- Closes the lower end of a table's single leg and takes the levelling foot. The table stands in a pallet loading station.
- Leg: square tube, 50 outside, wall 4, outer corners of radius 6. It ends 42 above the floor.
- Foot: M16 stud on the leg's axis, rising from a pad 8 high to 52 above the floor. A locknut 14.8 high goes on the stud, between pad and plate.
- Load: 1.5 kN straight down, a person standing on the table.
- Coolant drips here.
- 25 a year.

Between the leg's end and the pad there are 34 mm, and the locknut takes 14.8 of them. That leaves 19.2 mm for this plate. I use 15.88 mm S235 plate, so the M16 stud has about one diameter of thread and the foot can still go 3 mm further in. It can also come out by 10 mm before it loses any thread.

The load is small for this thread, so the thickness serves the thread's length and a steady stud rather than strength. A thin plate would need a nut welded on.

The outline is the tube's own, 50 mm square with 6 mm corners. It is laser-cut, tapped right through in the middle and welded round the leg's end, which it closes against coolant. It gets its coating with the table.

The part in build123d (millimetres):

```python
"""Leg plate. It closes the leg and takes a levelling foot. z = 0 is its top face, at the leg's lower end, 42 above the floor."""

from build123d import *

UP = (0, 0, 1)
RIGHT = (1, 0, 0)
BACK = (0, 1, 0)
CENTRE = [(0, 0)]
T16 = 15.88
LEG_WALL = 4
TUBE_FILLET = 2
POST = 50
CUT = Mode.SUBTRACT
HANG = (Align.CENTER, Align.CENTER, Align.MAX)


def spots(way, level, points=CENTRE):
    """Places on a face that looks that way at that level; the points give the other two coordinates in the order x, y, z."""
    k = [abs(v) for v in way].index(1)
    return [Plane((*p[:k], level, *p[k:]), x_dir=RIGHT if k else BACK, z_dir=way).location for p in points]


def pad(plane, us, vs, height, radius=0, mode=Mode.ADD):
    """A rectangle with round corners, raised or sunk."""
    with BuildSketch(plane) as sketch, Locations((sum(us) / 2, sum(vs) / 2)):
        Rectangle(us[1] - us[0], vs[1] - vs[0])
        if radius:
            fillet(sketch.vertices(), radius)
    extrude(sketch.sketch, height, dir=plane.z_dir, mode=mode)


def holes(where, d, depth):
    with Locations(*where):
        Cylinder(d / 2, depth, align=HANG, mode=CUT)


with BuildPart() as part:
    pad(Plane.XY.offset(-T16), *[(-POST / 2, POST / 2)] * 2, T16, LEG_WALL + TUBE_FILLET)
    holes(spots(UP, 0), 16, T16)

result = part.part
```
